This is the outer body of a small underwater thruster: it surrounds the propeller, fairs the water off behind the hub, keeps a 12 mm test finger out from the tail and bolts to the hull. Measured along the axis from the seat of the drive unit, tailward: the drive unit's 65.1 mm ring enters from the nose and takes three evenly spaced radial 2 mm screws at -2.8 mm, one on the foot's centre line; a 5.4 mm wide tab on that ring lies over the rim from -3.8 to -5.8 mm and out to 35 mm from the axis, 30 degrees clockwise from the foot as seen from the nose; the 61 mm propeller's tips turn between 7 and 13 mm; its 30.8 mm hub ends at 28.4 mm, with an 11 mm dome to 32.8 mm; and nothing may pass 70 mm. The hull's recess, 37 by 22 by 3 mm, has its floor 42 mm from the axis and four M3 screws on 30 by 15 mm, centred at 13 mm; thrust is 17 N forward and 16 N back, in sea water, for 20,000 a year.

One moulding does all these jobs, and 20,000 a year pays for its tool. PBT-GF30 hardly swells in water. The cavity leaves toward the tail and the core toward the nose, so the bore opens by 0.6 degrees from 62 mm at the outlet; at the blades the gap is 0.7 mm.

A 47 mm guard ring on three 2.2 mm ribs leaves openings of 7.5 and 6.6 mm, too small for the finger. The ribs also carry the tail cone, a 2 mm shell that is open toward the hub.

A slide forms the sole and its pocket. The pocket keeps the walls thin and lets a driver in to the screw there; it is open toward the nose, where a wall would foul the screw's head. The two other screw holes are drilled. Thrust puts 17 × 42 / 30 = 24 N on each pair of inserts. The recess limits the foot, so only 0.84 mm of wall stands outside the insert holes; this is the weak spot.

The model, in build123d:

```python
"""Duct, drawn with Z along the axis (nose +) and X toward the foot.

Zero lies 14 mm tailward of the drive unit's seat. Angles round the axis are counted from the foot.
"""

import functools
import math
from build123d import *

LENGTH, HEIGHT = 95.8, 77
TIP = LENGTH / 2
DRAFT = 0.6
FIT = 0.15  # play a side between mouldings
RELIEF = 0.2  # under the drive unit's tab, so that its ring seats first
DUCT_REAR, DUCT_CROWN, RIM_R = -16.8, 17.8, 2
DUCT_FRONT = DUCT_CROWN + RIM_R
DUCT_REAR_D, DUCT_D = 68, 70
BORE_D = 62
OUTLET_EDGE_R = 0.6
REAR_PARTING = -16.1
REBATE_D, REBATE_FLOOR = 65.4, 14  # seat of the drive unit's ring
TAB_ANGLE, TAB_W = -30, 5.4
ARMS = 3  # ribs and rim screws
RIM_SCREW_Z, RIM_SCREW_HOLE, RIM_SCREW_SEAT, RIM_SPOT_D = 16.8, 2.3, 34.8, 4.2
TAIL_D, TAIL_SHOULDER, TAIL_MID, TAIL_BASE_D = 28.2, -24, (10.1, -35), 30.6
TAIL_FLARE, TAIL_FLARE_R = (15.1, -22.2), 1.5  # the cone swells to a band that carries the ribs
TAIL_MOUTH, SHELL_WALL = -15.2, 2
TAIL_WEB_T, TAIL_WEB_TOP = 1.2, -25
GUARD_D, GUARD_T = 47, 1.6
REAR_GUARD = (-19.6, -14.4)
RIB_T, RIB_ANGLE = 2.2, 60
VANE_BLENDS = [(14.6, 0.6), (15.6, 0.15), (16.4, 0), (21.3, 0), (22.1, 0.35), (23.3, 0.35), (24.1, 0)]  # radius, swell a side
RIB_ROOT, RIB_END = (13.7, -22, -15.3), (32.4, -16.7, -10)  # radius, trailing edge, leading edge
SOLE = HEIGHT - DUCT_D / 2
FOOT_FRONT, FOOT_W, FOOT_CORNER_R, FOOT_BLEND_R = 18.9, 21, 2.5, 3
FOOT_MID = (DUCT_REAR + FOOT_FRONT) / 2
FOOT_WALL, FOOT_BOSS_R = 1.8, 4.6
MOUNT_ALONG, MOUNT_ACROSS = 30, 15
INSERT_D = 4
INSERT_HOLE_L = 7
ON_BASE = (Align.CENTER, Align.CENTER, Align.MIN)
ON_TOP = (Align.CENTER, Align.CENTER, Align.MAX)


def lean(height, angle=DRAFT):
    """How far a drafted wall leans over its height."""
    return height * math.tan(math.radians(angle))


def polar(radius, angle):
    return radius * math.cos(math.radians(angle)), radius * math.sin(math.radians(angle))


def corners(sketch, *points):
    """The corners of a sketch that lie nearest to these points."""
    return [sketch.vertices().sort_by_distance((*p, 0))[0] for p in points]


def vane_section(radius, rear, front, thickness, parting):
    """Section of a rib: thickest at the parting line, with drafted flanks and round edges."""
    half = thickness / 2
    with BuildSketch(Plane.YZ.offset(radius)) as section:
        with BuildLine():
            for edge in (rear, front):
                reach = edge - parting
                nose = half - lean(abs(reach), 3) - 0.05
                flank_end = edge - math.copysign(min(0.9 * nose, 0.7 * abs(reach)), reach)
                Line((-half, parting), (-nose, flank_end))
                ThreePointArc((-nose, flank_end), (0, edge), (nose, flank_end))
                Line((nose, flank_end), (half, parting))
        make_face()
    return section.sketch


def make_vane(root, end, thickness, parting, flare=0):
    """A rib along +x, which swells where it blends into the tail cone and the guard ring."""
    sections = []
    for radius, swell in [(root[0], VANE_BLENDS[0][1]), *VANE_BLENDS, (end[0], 0)]:
        share = (radius - root[0]) / (end[0] - root[0])
        rear, front = (a + share * (b - a) for a, b in zip(root[1:], end[1:]))
        front += flare * swell * (radius < VANE_BLENDS[2][0])
        sections.append(vane_section(radius, rear, front, thickness + 2 * swell, parting))
    with BuildPart() as vane:
        loft(sections, ruled=True)
    return vane.part


def make_guard_ring(rear, front, parting):
    outer, inner = GUARD_D / 2, GUARD_D / 2 - GUARD_T
    back, ahead = lean(parting - rear, 2), lean(front - parting, 2)
    with BuildPart() as ring:
        with BuildSketch(Plane.XZ) as section:
            Polygon((inner + back, rear), (outer - back, rear), (outer, parting), (outer - ahead, front), (inner + ahead, front), (inner, parting), align=None)
            ends = section.vertices().group_by(Axis.Y)
            fillet(ends[0] + ends[-1], 0.4)
        revolve(axis=Axis.Z)
    return ring.part


def duct_radius(z):
    return (DUCT_REAR_D + (DUCT_D - DUCT_REAR_D) * (z - DUCT_REAR) / (DUCT_CROWN - DUCT_REAR)) / 2


def rim_arc():
    """Three points of the rounded inlet rim."""
    centre = DUCT_D / 2 - RIM_R
    return [(centre + dr, DUCT_CROWN + dz) for dr, dz in (polar(RIM_R, a) for a in (0, 45, 90))]


@functools.cache
def make_barrel():
    bore, rebate, rear = BORE_D / 2, REBATE_D / 2, DUCT_REAR_D / 2
    mouth = rebate + lean(DUCT_FRONT - REBATE_FLOOR)
    with BuildPart() as barrel:
        with BuildSketch(Plane.XZ) as section:
            with BuildLine():
                ThreePointArc(*rim_arc())
                Polyline(rim_arc()[-1], (mouth + 0.2, DUCT_FRONT), (mouth, DUCT_FRONT - 0.4), (rebate, REBATE_FLOOR),
                         (bore + lean(REBATE_FLOOR - REAR_PARTING), REBATE_FLOOR), (bore, REAR_PARTING), (bore + 0.3, DUCT_REAR), (rear, DUCT_REAR), rim_arc()[0])
            make_face()
            fillet(corners(section, (rear, DUCT_REAR)), OUTLET_EDGE_R)
        revolve(axis=Axis.Z)
    return barrel.part


SOLE_PLANE = Plane(origin=(SOLE, 0, FOOT_MID), x_dir=(0, 0, 1), z_dir=(1, 0, 0))
FOOT_L = FOOT_FRONT - DUCT_REAR
FOOT_REACH = FOOT_W / 2 + 0.8 * FOOT_BLEND_R  # the blend ends within this of the middle


def make_foot():
    """The solid foot with its blend into the duct; it widens toward the nose, for draft."""
    sunk, past, taper = 0.08, 6, lean(FOOT_L / 2)
    with BuildPart() as foot:
        with Locations((0, 0, DUCT_REAR - past)):
            Cone(duct_radius(DUCT_REAR - past) - sunk, duct_radius(FOOT_FRONT + past) - sunk, FOOT_L + 2 * past, align=ON_BASE)
        with BuildSketch(SOLE_PLANE) as plan:
            Polygon(*[(end * FOOT_L / 2, side * (FOOT_W / 2 + end * taper)) for end, side in ((-1, -1), (1, -1), (1, 1), (-1, 1))], align=None)
            fillet(plan.vertices(), FOOT_CORNER_R)
        extrude(amount=BORE_D / 2 - SOLE - 1)
        fillet(foot.edges(Select.NEW), FOOT_BLEND_R)
        with Locations((SOLE, 0, FOOT_MID)):
            Box(SOLE, 2 * FOOT_REACH, FOOT_L + 0.04, mode=Mode.INTERSECT)
        Cylinder(REBATE_D / 2 + 0.4, LENGTH, mode=Mode.SUBTRACT)
    return foot.part


@functools.cache
def make_foot_hollow():
    """The pocket, which is open toward the nose for the third rim screw, and the holes of the inserts."""
    with BuildPart() as hollow:
        with BuildSketch(SOLE_PLANE) as plan:
            with Locations((FOOT_WALL, 0)):
                Rectangle(FOOT_L, FOOT_W - 2 * FOOT_WALL)
            for end in (-1, 1):
                for side in (-1, 1):
                    with Locations((end * (MOUNT_ALONG / 2 + FOOT_BOSS_R), side * (MOUNT_ACROSS / 2 + FOOT_BOSS_R))):
                        RectangleRounded(4 * FOOT_BOSS_R, 4 * FOOT_BOSS_R, FOOT_BOSS_R, mode=Mode.SUBTRACT)
        extrude(amount=BORE_D / 2 - SOLE, taper=DRAFT)
        with Locations((0, 0, DUCT_REAR)):
            Cone(DUCT_REAR_D / 2 + 0.1, duct_radius(DUCT_FRONT + 2) + 0.1, DUCT_FRONT + 2 - DUCT_REAR, align=ON_BASE, mode=Mode.SUBTRACT)
        with Locations(SOLE_PLANE), GridLocations(MOUNT_ALONG, MOUNT_ACROSS, 2, 2):
            Cylinder(INSERT_D / 2, INSERT_HOLE_L, align=ON_TOP)
    return hollow.part


def radial(angle, radius, z=RIM_SCREW_Z):
    """A place at that radius, whose Z points outward."""
    return Rot(0, 0, angle) * Pos(radius, 0, z) * Rot(0, 90, 0)


ARM_ANGLES = [k * 360 / ARMS for k in range(ARMS)]


def make_tail_cone():
    outer, inner = TAIL_D / 2, TAIL_D / 2 - SHELL_WALL
    widest = TAIL_BASE_D / 2
    with BuildPart() as cone:
        with BuildSketch(Plane.XZ) as section:
            with BuildLine():
                Spline((0, -TIP), TAIL_MID, (outer, TAIL_SHOULDER))
                Polyline((outer, TAIL_SHOULDER), TAIL_FLARE, (widest, REAR_PARTING), (widest - 0.1, TAIL_MOUTH), (widest - SHELL_WALL, TAIL_MOUTH), (inner, TAIL_SHOULDER))
                Spline((inner, TAIL_SHOULDER), (TAIL_MID[0] - 1.15 * SHELL_WALL, TAIL_MID[1]), (0, 1.5 * SHELL_WALL - TIP))
                Line((0, 1.5 * SHELL_WALL - TIP), (0, -TIP))
            make_face()
            fillet(corners(section, TAIL_FLARE), TAIL_FLARE_R)
        revolve(axis=Axis.Z)
    with BuildPart() as webs:
        with BuildSketch(Plane.XY.offset(TAIL_WEB_TOP)):
            with PolarLocations(0, ARMS, RIB_ANGLE):
                Rectangle(outer, TAIL_WEB_T, align=(Align.MIN, Align.CENTER))
        extrude(amount=-TIP - TAIL_WEB_TOP, taper=-DRAFT)
        with BuildSketch(Plane.XZ):
            with BuildLine():
                Spline((0, 1.5 - TIP), (TAIL_MID[0] - 1.2, TAIL_MID[1]), (outer - 1, TAIL_SHOULDER))
                Polyline((outer - 1, TAIL_SHOULDER), (0, TAIL_MID[1]), (0, 1.5 - TIP))
            make_face()
        revolve(axis=Axis.Z, mode=Mode.INTERSECT)
        add(cone.part)
    return webs.part


def make_tab_notch():
    with BuildPart() as notch:
        with BuildSketch(Plane.YZ.rotated((0, 0, TAB_ANGLE))), Locations((0, DUCT_CROWN - RELIEF)):
            Trapezoid(TAB_W + 2 * FIT, 3, 93, align=(Align.CENTER, Align.MIN))
        extrude(amount=DUCT_D)
    return notch.part


@functools.cache
def make_duct(drilled=True):
    barrel, foot, hollow, tail, notch = make_barrel(), make_foot(), make_foot_hollow(), make_tail_cone(), make_tab_notch()
    ring, rib = make_guard_ring(*REAR_GUARD, REAR_PARTING), make_vane(RIB_ROOT, RIB_END, RIB_T, REAR_PARTING)
    with BuildPart() as duct:
        add([barrel, foot])
        add(hollow, mode=Mode.SUBTRACT)
        with PolarLocations(0, ARMS, RIB_ANGLE):
            add(rib)
        add([ring, tail])
        with Locations(*[radial(a, RIM_SCREW_SEAT) for a in ARM_ANGLES]):
            Cylinder(RIM_SPOT_D / 2, 1, align=ON_BASE, mode=Mode.SUBTRACT)
        with Locations(*[radial(a, RIM_SCREW_SEAT) for a in (ARM_ANGLES if drilled else ARM_ANGLES[:1])]):
            Cylinder(RIM_SCREW_HOLE / 2, 3, align=ON_TOP, mode=Mode.SUBTRACT)
        add(notch, mode=Mode.SUBTRACT)
    return duct.part


result = make_duct()
```
